A foam flying wing of 1 m span slides on its flat underside when it lands on grass. This part protects that underside and ties its two glued halves together. Datum: nose at the centreline, y aft, in mm.

- The flat begins at y 21 on the centreline and y 375 at the tips, x ±498.5.
- It ends at y 306 out to x ±102, then along a line from (102, 330) to the tips at y 485.
- A motor mount's foot, 37 wide, starts at y 242 and runs aft into an open notch 41 wide.
- Open slits for spars must be closed over.
- The upper covering wraps the nose and will lap 12 mm over the front edge.
- In a 10 g turn it takes about 70 N of spanwise pull at x 255.
- Added mass: under 15 g.
- 150 a year.

One sheet runs from tip to tip, so there is no seam over the root joint and the spar slits are closed in the same step. It is self-adhesive PET, 0.036 mm thick, a stock thickness, cut flat. The PET of its 0.18 m² weighs about 9.1 g, and a usual adhesive coat of 20 g/m² adds about 3.6 g. The sheet therefore weighs about 12.7 g and meets the mass limit. With PET of 0.05 mm it would weigh about 16 g and miss the limit by just over 1 g.

Strength is not the difficulty. At x 255 the sheet is about 185 mm wide, so 70 N over 6.7 mm² gives 10.5 MPa, and PET film yields near 100 MPa.

The front edge sits 3 mm behind the start of the flat. The film therefore never has to bend round the nose, and the covering's lap hides the edge from grass and air. A slot 41 mm wide, open to the rear, clears the motor mount's foot. The rear edges follow the foam.

The model, in FreeCAD:

```python
"""Belly film."""

import math
import FreeCAD as App
import Part
from FreeCAD import Vector

SPAN = 1000
FIN_T = 1.5
TIP_X = SPAN / 2 - FIN_T
NOSE_SWEEP = 36.4
HINGE_SWEEP = 21.4
HINGE_ROOT_Y = 291  # where the hinge line meets the centreline
HINGE_GAP = 2
NOTCH_X, NOTCH_Y = 102, 306  # the propeller's notch
MOTOR_NOTCH_X = 20.5
NOSE_Z = (8, 3)  # root, tip
CROWN = (30, 11.5)
TAIL_Z = 5
LAND = 14  # the flat ahead of the hinge line, for the tape
BACK = [(0, 0), (0, 0.42), (0.12, 1.12), (0.42, 1.4), (0.66, 0.9), (0.85, 0.14), (1, 0)]  # shares of chord and crown
BELLY = [(0, 1), (0, 0.45), (0.025, 0.08), (0.075, 0)]  # shares of chord and nose height
FILM_T = 0.036  # the PET alone; at 0.05 the sheet and its adhesive would pass 15 g
FILM_SETBACK = 3
GLUE_GAP = 0.2
FIREWALL_Y = 276
FOOT_L = 34


def cos(angle):
    return math.cos(math.radians(angle))


def tan(angle):
    return math.tan(math.radians(angle))


def hinge_y(x):
    return HINGE_ROOT_Y + x * tan(HINGE_SWEEP)


def tail_y(x):
    """The core's rear face, half the hinge gap ahead of the hinge line."""
    return hinge_y(x) - HINGE_GAP / 2 / cos(HINGE_SWEEP)


def aerofoil(x, grow=0):
    """Control points (y, z) of the back and the belly at x, each from the nose aft. With grow, of a skin so thick on them."""
    nose_y = x * tan(NOSE_SWEEP) - grow
    chord = hinge_y(x) - LAND - nose_y
    nose_z, crown = (root + (tip - root) * x / TIP_X for root, tip in (NOSE_Z, CROWN))
    back = [(nose_y + u * chord, nose_z + (TAIL_Z - nose_z) * u + crown * w + grow * (k > 0)) for k, (u, w) in enumerate(BACK)]
    return back, [(nose_y + u * chord, nose_z * w - grow * (k > 0)) for k, (u, w) in enumerate(BELLY)]


def film_y(x):
    """The belly film's front edge."""
    return aerofoil(x)[1][-1][0] + FILM_SETBACK


# One sheet across the root joint and over the spars, round the mount's foot
foot = FIREWALL_Y - FOOT_L - GLUE_GAP
half = [(0, film_y(0)), (TIP_X, film_y(TIP_X)), (TIP_X, tail_y(TIP_X)), (NOTCH_X, tail_y(NOTCH_X)), (NOTCH_X, NOTCH_Y), (MOTOR_NOTCH_X, NOTCH_Y), (MOTOR_NOTCH_X, foot)]
outline = half + [(-x, y) for x, y in half[:0:-1]]
points = [Vector(x, y, 0) for x, y in outline]
film = Part.Face(Part.makePolygon(points + points[:1])).extrude(Vector(0, 0, FILM_T))

result = film
Part.show(result)
```
